The arm of a posable toy rover turns between two chassis rails and must stay at any angle. Measured from the rover's middle along the shoulder axis, the rails' inner faces stand at -6.4 and +6.4 mm, each with a hole on the axis. The arm is a beam 12 mm wide that fills -5.9 to +0.35 mm; its end hole is on the axis, the next one 12.7 mm along the arm. All holes are 4.2 mm through 6.25 mm, opening at 45° into 5.0 mm recesses, 1.0 mm deep. A rubber washer, 11 mm across and 0.5 mm thick, with a 4.8 mm bore, lies against each rail. Design the piece that joins arm and rails. Stretched and loaded, the arm asks for 27 N mm, also after a year on a shelf. A child of 6 fits it without tools; 100,000 are needed a year.

One sprung peg in one hole gives about 28 N mm when new and half that once the plastic has relaxed, which is too little for 27. So the pin grips in both rails.

It is a crank beside the arm, 5.35 mm wide and 24.7 mm long. One peg passes through a washer into the right rail. One passes through the arm's end hole and the other washer into the left rail. A third stands in the arm's next hole, so that the crank turns with the arm. The sprung beads draw each rail onto its washer. I estimate 100 N mm, or 50 relaxed, still to be tested.

Acetal suits the springing prongs. The pin is injection moulded with all three pegs in the parting plane and their slots along the draw. The body is pocketed from both faces to a 1.1 mm web, with a 2 mm rib along each peg axis.

The model, in FreeCAD:

```python
"""Shoulder pin. A crank beside the upper arm, about the chassis' middle, with its Y along the arm. One peg passes through the arm's end hole into the left rail,
one stands in the right rail, and one turns with the arm in its next hole. Each rail is drawn onto a rubber washer:
about 100 N mm, and half that once the acetal has relaxed; the stretched arm with 5 g asks for 27."""

import math
import FreeCAD as App
import Part
from FreeCAD import Vector

PITCH = 12.7
LAYER = PITCH / 2
PLAY = 0.05  # each face stands this far inside its layer
THICK = LAYER - 2 * PLAY
WIDTH = 12.0
RIM = 1.0
WEB = 1.1
BEAM_RIM = 1.1
DRAFT, CORE_DRAFT = 1.0, 0.6
POCKET_CORNER_R, POCKET_FLOOR_R = 0.4, 0.3
HOLE_D = 4.2
RECESS_D, RECESS_DEPTH = 5.0, 1.0  # takes a peg's collar or bead
LEAD_IN = (RECESS_D - HOLE_D) / 2
BORE_END = LAYER - PLAY - RECESS_DEPTH - LEAD_IN  # from the face between two layers
COLLAR_D, SHANK_D, TIP_CHAMFER = 4.8, 4.1, 0.3
CREST_W = 0.1
PEG_ROOT = 0.3  # how far a peg reaches back into its piece
GRIP_CATCH, PRELOAD = 0.45, 0.2  # the bead as moulded: its height over the bore (0.3 once sprung), and how far its ramp stands into the lead-in
GRIP_NOSE_FALL = 0.35  # the nose curves down from the crest, flattest where the prong is bent most, so that a child can press it home
GRIP_SLOT_ROOT_W, GRIP_SLOT_TIP_W, GRIP_SLOT_DEPTH = 1.0, 1.3, 5.2  # as moulded: in a hole the tips stand 0.9 apart
JOURNAL_D, JOURNAL_AT, JOURNAL_W = 4.3, 3.2, 1.0  # as moulded. Sprung, it just fills the bore and steadies the peg; in a beam that is moulded thin, it still grips with 14 N mm
LAND_OUTLINE = [(2.6, -2.8), (5.0, -2.8), (5.7, -1.2), (5.7, 0), (3.7, 2.8), (2.6, 2.8)]  # beside the peg, across and along the draw
WASHER_T = 0.5
ARM_SHIFT = WASHER_T - 2 * PLAY  # the left washer keeps the arm 0.5 clear of the rail
FLANGE_T = 2.0

ORIGIN, X_AXIS, Z_AXIS = Vector(0, 0, 0), Vector(1, 0, 0), Vector(0, 0, 1)


def turned(half_section):
    """A solid of revolution about X, from (along, radius) corners."""
    corners = [(half_section[0][0], 0), *half_section, (half_section[-1][0], 0), (half_section[0][0], 0)]
    face = Part.Face(Part.makePolygon([Vector(x, y, 0) for x, y in corners]))
    return face.revolve(ORIGIN, X_AXIS, 360)


def drafted(bounds, start, end, angle=DRAFT):
    """A rectangle (x0, y0, x1, y1) drawn from z = start to z = end, narrowing on its way by the mould's draft."""
    x0, y0, x1, y1 = bounds
    inset = abs(end - start) * math.tan(math.radians(angle))
    across = Part.makePolygon([
        Vector(x0, y0, start), Vector(x1, y0, start), Vector(x1 - inset, y0, end), Vector(x0 + inset, y0, end), Vector(x0, y0, start),
    ])
    along = Part.makePolygon([
        Vector(x0, y0, start), Vector(x0, y1, start), Vector(x0, y1 - inset, end), Vector(x0, y0 + inset, end), Vector(x0, y0, start),
    ])
    return Part.Face(across).extrude(Vector(0, y1 - y0, 0)).common(Part.Face(along).extrude(Vector(x1 - x0, 0, 0)))


def rounded(x0, y0, x1, y1, z, r):
    """A rectangular wire at height z, with round corners."""
    return Part.Wire([
        Part.makeLine(Vector(x0 + r, y0, z), Vector(x1 - r, y0, z)),
        Part.makeCircle(r, Vector(x1 - r, y0 + r, z), Z_AXIS, 270, 360),
        Part.makeLine(Vector(x1, y0 + r, z), Vector(x1, y1 - r, z)),
        Part.makeCircle(r, Vector(x1 - r, y1 - r, z), Z_AXIS, 0, 90),
        Part.makeLine(Vector(x1 - r, y1, z), Vector(x0 + r, y1, z)),
        Part.makeCircle(r, Vector(x0 + r, y1 - r, z), Z_AXIS, 90, 180),
        Part.makeLine(Vector(x0, y1 - r, z), Vector(x0, y0 + r, z)),
        Part.makeCircle(r, Vector(x0 + r, y0 + r, z), Z_AXIS, 180, 270),
    ])


def pocket_core(bounds, mouth, floor):
    """What the mould's core takes out from z = mouth to z = floor, with draft and round inside corners."""
    x0, y0, x1, y1 = bounds
    inset = abs(floor - mouth) * math.tan(math.radians(CORE_DRAFT))
    core = Part.makeLoft([
        rounded(x0, y0, x1, y1, mouth, POCKET_CORNER_R),
        rounded(x0 + inset, y0 + inset, x1 - inset, y1 - inset, floor, POCKET_CORNER_R - inset),
    ], True, True)
    return core.makeFillet(POCKET_FLOOR_R, [e for e in core.Edges if abs(e.CenterOfMass.z - floor) < 1e-3])


def crescent(crown, radius):
    """A swelling on the back of the prong at -Y, from the (x, y) corners of its crown.
    It is round about an axis beside the peg's, so that all of it clears the bore when the prong springs in."""
    beside = max(y for _, y in crown) - radius
    return turned([(x, y - beside) for x, y in crown]).translated(Vector(0, -beside, 0))


def prong_gap(tip, depth, root_w, tip_w):
    """The slot runs along Z, the way the mould opens."""
    root = tip - depth + root_w / 2
    z = -COLLAR_D
    sides = Part.makePolygon([
        Vector(root, -root_w / 2, z), Vector(tip, -tip_w / 2, z), Vector(tip, tip_w / 2, z), Vector(root, root_w / 2, z),
    ])
    end = Part.Arc(Vector(root, root_w / 2, z), Vector(tip - depth, 0, z), Vector(root, -root_w / 2, z))
    return Part.Face(Part.Wire(sides.Edges + [end.toShape()])).extrude(Vector(0, 0, 2 * COLLAR_D))


def shank(root, tip):
    """Along X, from the (x, radius) corners of its root to a chamfered tip."""
    radius = root[-1][1]
    solid = turned([*root, (tip - TIP_CHAMFER, radius), (tip, radius - TIP_CHAMFER)])
    return solid.rotated(ORIGIN, X_AXIS, 90)  # the seam falls in the slot


def collar(seat):
    """The corners of a peg's root, which reaches to x = seat in the recess."""
    return [(-PEG_ROOT, COLLAR_D / 2), (seat, COLLAR_D / 2), (seat + (COLLAR_D - SHANK_D) / 2, SHANK_D / 2)]


def grip_bead(catch, tip):
    """The bead of the prong at -Y. Its ramp is the hole's own cone, moved outward by the preload, so that it bears with its whole face."""
    crown, crest = HOLE_D / 2 + GRIP_CATCH, catch + GRIP_CATCH - PRELOAD
    radius = SHANK_D / 2 - PLAY
    start = crest + CREST_W
    # the nose's arc leaves the crest along X
    arc_r = ((tip - start) ** 2 + GRIP_NOSE_FALL ** 2) / (2 * GRIP_NOSE_FALL)
    half = math.asin((tip - start) / arc_r) / 2
    sides = Part.makePolygon([
        Vector(tip, radius - GRIP_NOSE_FALL, 0), Vector(tip, 0, 0), Vector(catch - RIM, 0, 0),
        Vector(catch - RIM, radius, 0), Vector(start, radius, 0),
    ])
    arc = Part.Arc(
        Vector(start, radius, 0),
        Vector(start + arc_r * math.sin(half), radius - arc_r * (1 - math.cos(half)), 0),
        Vector(tip, radius - GRIP_NOSE_FALL, 0),
    )
    nose = Part.Face(Part.Wire(sides.Edges + [arc.toShape()])).revolve(ORIGIN, X_AXIS, 360)
    ramp = turned([(catch - LEAD_IN, HOLE_D / 2 - LEAD_IN), (catch + LEAD_IN, RECESS_D / 2), (tip, RECESS_D / 2)])
    return ramp.translated(Vector(0, -PRELOAD, 0)).common(nose.translated(Vector(0, radius - crown, 0)))


def journal(at):
    """A broad band that fills the bore, left standing only on the back of the prong at -Y."""
    foot, crest = SHANK_D / 2 - PLAY, JOURNAL_D / 2
    band = turned([(at - LEAD_IN, foot), (at, crest), (at + JOURNAL_W, crest), (at + JOURNAL_W + LEAD_IN, foot)])
    return band.common(crescent([(at - RIM, crest + PLAY / 2), (at + JOURNAL_W + RIM, crest + PLAY / 2)], foot))


def grip_peg(passes=0.0):
    """The gripping peg along X, from the face between two layers; passes: the thickness of what it clamps on its way to its hole."""
    tip = passes + LAYER - PLAY
    grip = shank(collar(PLAY), tip)
    for swelling in (journal(passes + JOURNAL_AT), grip_bead(passes + BORE_END, tip)):
        for turn in (0, 180):  # one on each prong
            grip = grip.fuse(swelling.rotated(ORIGIN, X_AXIS, turn)).removeSplitter()
    grip = grip.cut(prong_gap(tip, GRIP_SLOT_DEPTH, GRIP_SLOT_ROOT_W, GRIP_SLOT_TIP_W))
    for side in (1, -1):
        corners = [Vector(-PEG_ROOT, side * y, z) for y, z in LAND_OUTLINE]
        land = Part.Face(Part.makePolygon(corners + corners[:1])).extrude(Vector(PEG_ROOT + PLAY, 0, 0))
        grip = grip.fuse(land)
    return grip.removeSplitter()


left, right = ARM_SHIFT, LAYER - WASHER_T
middle, width = (left + right) / 2, right - left - 2 * PLAY
outline = (middle - width / 2, -WIDTH / 2, middle + width / 2, PITCH + WIDTH / 2)

pocket_w = width - 3 * RIM
pockets = [
    (middle - pocket_w / 2, low, middle + pocket_w / 2, high)
    for low, high in (
        (-WIDTH / 2 + BEAM_RIM, -FLANGE_T / 2),
        (FLANGE_T / 2, PITCH - FLANGE_T / 2),
        (PITCH + FLANGE_T / 2, PITCH + WIDTH / 2 - BEAM_RIM),
    )
]

pin = drafted(outline, 0, THICK / 2)
for pocket in pockets:
    pin = pin.cut(pocket_core(pocket, THICK / 2, WEB / 2))
pin = pin.fuse(pin.mirror(ORIGIN, Z_AXIS)).removeSplitter()

for peg, place in (
    (grip_peg(WASHER_T), App.Placement(Vector(right, 0, 0), App.Rotation())),
    (grip_peg(THICK + WASHER_T), App.Placement(Vector(left, 0, 0), App.Rotation(Z_AXIS, 180))),
    (grip_peg(), App.Placement(Vector(left, PITCH, 0), App.Rotation(Z_AXIS, 180))),
):
    pin = pin.fuse(peg.transformed(place.toMatrix())).removeSplitter()

result = pin
Part.show(result)
```
